A treadle crankshaft runs on pointed ends. This part carries its right-hand point and takes up the end play. 20,000 a year.

Datum: the tip of the shaft, distances outward.
- The shaft's end is a 90 degree cone, from a 2 mm flat at the tip to 10 mm diameter.
- A flywheel hub, turning with the shaft, ends 5 mm short of the tip.
- The cast-iron boss runs from 6 to 26 mm and is tapped M12 x 1.
- A thin M12 x 1 nut, 6 mm high, locks on the boss's outer face.
- Adjustment is by screwdriver from outside.
- About 200 N radially, at 60 to 120 turns a minute; grease only, no seal.

Here the shaft has the point, so the screw gets the hollow: a 90 degree seat, 8 mm across its mouth. It covers 3 mm of the cone and leaves 2 mm to the turning hub. A 3 mm hole behind the seat clears the shaft's tip and holds grease.

The screw must reach from there through the boss and nut and still offer a slot: 3 + 6 + 20 + 6 + 4 = 39 mm. The 1 mm pitch of the boss also makes fine setting easy, since a tenth of a turn moves the seat 0.1 mm.

I turn it from 16MnCr5 bar and chamfer both ends of the thread. The seat end is case-hardened 1 mm deep and the cone is ground, because it runs against a hard point. The rest of the thread stays soft.

CAD program (CadQuery, mm):

```python
"""Cup screw. Z = 0 is the mouth of the seat, 3 mm inward of the shaft's tip; outward is -Z."""

import cadquery as cq

CONE_D = 8
CONE_PILOT = 3
SCREW_D = 12
CUP_SCREW_L = 39
SLOT_W = 2
SLOT_DEPTH = 2.5

CONE_SEAT = [(0, -6), (CONE_PILOT / 2, -6), (CONE_PILOT / 2, (CONE_PILOT - CONE_D) / 2), (CONE_D / 2, 0)]
CUP_SCREW_PROFILE = [*CONE_SEAT, (SCREW_D / 2 - 1.2, 0), (SCREW_D / 2, -1.2), (SCREW_D / 2, 1.2 - CUP_SCREW_L), (SCREW_D / 2 - 1.2, -CUP_SCREW_L), (0, -CUP_SCREW_L)]

screw = (
    cq.Workplane("XZ")
    .polyline(CUP_SCREW_PROFILE)
    .close()
    .revolve(360, (0, 0, 0), (0, 1, 0))
)

driver_slot = (
    cq.Workplane("XY", origin=(0, 0, -CUP_SCREW_L))
    .box(2 * SCREW_D, SLOT_W, SLOT_DEPTH, centered=(True, True, False))
)

result = screw.cut(driver_slot)
```
